- Joins a robot's tool face to a rotary union that carries the gripper.
- Datum: the tool face and its axis; angles from the x axis.
- Tool face, ISO 9409-1-31.5: centring bore 20 H7, 5 mm deep; M5 threads on a 31.5 mm circle, among them 45, 135, 225 and 315 degrees; a 5 mm pin at 90 degrees, standing 6.5 mm out.
- Union: flat face 48 mm across, centring spigot 20 mm, 2 mm high; M4 screws on a 39 mm circle at 20, 160, 200 and 340 degrees.
- A fixed 5 mm pin runs past, parallel to the axis, 33.5 mm from it. This part turns 350 degrees each way beside it.
- Load: 180 N, acting 100 mm away; 23 N m about the axis.
- 1,000 a year.

Two bolt circles that do not match have to meet in as little length as possible, since every millimetre here moves the load outward. A disc 8 mm thick does it, turned from 6061-T6 and anodised black.

The four M5 heads are sunk 5 mm, their full height, so the union sits flat on top. That leaves 3 mm of metal under each head. With 18 N m of tipping on screws 22 mm apart, each of the two loaded ones pulls about 400 N, which is light. The union's M4 threads go right through and use most of the 8 mm.

A 4 mm spigot centres the disc in the tool face, and a recess 2.5 mm deep centres the union. The tool face's pin enters a radial slot, not a hole, so it sets only the angle and does not fight the spigot.

The passing pin's inner edge is at radius 31. At 60 mm across, the disc clears it by 1 mm.

CAD program (build123d, mm):

```python
"""Tool adapter."""

import math
from build123d import *

def polar(r, angle, x=0, y=0):
    return (x + r * math.cos(math.radians(angle)), y + r * math.sin(math.radians(angle)))


def circle_of(d, angles, start=0):
    """Points on a bolt circle: so many at even steps, or at the angles listed."""
    return [polar(d / 2, start + a) for a in ([360 * k / angles for k in range(angles)] if isinstance(angles, int) else angles)]


PLAY = 0.04
PITCHES = {2.5: 0.45, 3: 0.5, 4: 0.7, 5: 0.8, 6: 1, 8: 1.25, 12: 1.75}
CLEARANCE = {2.5: 2.9, 3: 3.4, 4: 4.5, 5: 5.5, 6: 6.6, 10: 11}
FLANGE_BORE = 20
FLANGE_PCD = 31.5
ADAPTER_D = 60
ADAPTER_T = 8
UNION_PCD = 39
UNION_SCREWS = circle_of(UNION_PCD, (20, 160, 200, 340))


def top(z, x=0, y=0):
    return Plane((x, y, z), (1, 0, 0), (0, 0, 1))


def at(plane, point):
    return Plane(plane.from_local_coords(point), plane.x_dir, plane.z_dir)


def outline(points, r=0):
    face = Face(Wire.make_polygon(points))
    face = face if face.normal_at().Z > 0 else Face(Wire.make_polygon(points[::-1]))
    return face.fillet_2d(r, face.vertices()) if r else face


def oblong(x0, x1, y0, y1, r=0):
    return outline([(x0, y0), (x1, y0), (x1, y1), (x0, y1)], r)


def slab(plane, face, z0, z1):
    return Solid.extrude(plane.offset(z0) * face, plane.z_dir * (z1 - z0))


def spun(plane, profile):
    """A body of revolution from points (diameter, height)."""
    return plane * Solid.revolve(Face(Wire.make_polygon([(d / 2, 0, z) for d, z in profile])), 360, Axis.Z)


def pocket(plane, area, depth, above=0):
    add(slab(plane, area, -depth, above))


def drilled(plane, points, d, depth, counterbore=None, countersink=0):
    mouth = [(d, -counterbore[1]), (counterbore[0], -counterbore[1]), (counterbore[0], 0)] if counterbore else [(d, (d - countersink) / 2), (countersink, 0)] if countersink else [(d, 0)]
    add([spun(at(plane, p), [(0, -depth), (d, -depth), *mouth, (0, 0)]) for p in points])


def tap_drill(m, pitch):
    return round(m - pitch + 0.001, 1)


def tapped(plane, points, m, depth, through=False, pitch=None):
    """A thread at its major diameter; a blind one is drilled three pitches deeper."""
    pitch = pitch or PITCHES[m]
    core, floor = tap_drill(m, pitch), depth + 3 * pitch
    tip = [(0, -depth)] if through else [(0, -floor - 0.18 * core), (core, -floor), (core, -depth)]
    add([spun(at(plane, p), [*tip, (m, -depth), (m, 0), (0, 0)]) for p in points])


def turned(outside, inside=()):
    """A piece's turned body about z, from its outside and its bore, each as points (diameter, height) from below."""
    add(spun(Plane.XY, [*outside, *(inside[::-1] or [(0, outside[-1][1]), (0, outside[0][1])])]))


pilot = FLANGE_BORE - PLAY
with BuildPart() as adapter:
    turned([(pilot - 1, -4), (pilot, -3.5), (pilot, 0), (ADAPTER_D - 2, 0), (ADAPTER_D, 1), (ADAPTER_D, ADAPTER_T - 1), (ADAPTER_D - 2, ADAPTER_T)],
           [(0, -4), (0, ADAPTER_T - 2.5), (FLANGE_BORE, ADAPTER_T - 2.5), (FLANGE_BORE, ADAPTER_T - 0.4), (FLANGE_BORE + 0.8, ADAPTER_T)])
    with BuildPart(mode=Mode.SUBTRACT):
        drilled(top(ADAPTER_T), circle_of(FLANGE_PCD, 4, 45), CLEARANCE[5], ADAPTER_T, (9.2, 5))
        pocket(top(ADAPTER_T, 0, FLANGE_PCD / 2), oblong(-2.51, 2.51, -3, 3, 2.3), ADAPTER_T + 0.3)  # a slot, so that the flange's pin sets only the angle
        tapped(top(ADAPTER_T), UNION_SCREWS, 4, ADAPTER_T, through=True)

result = adapter.part
```
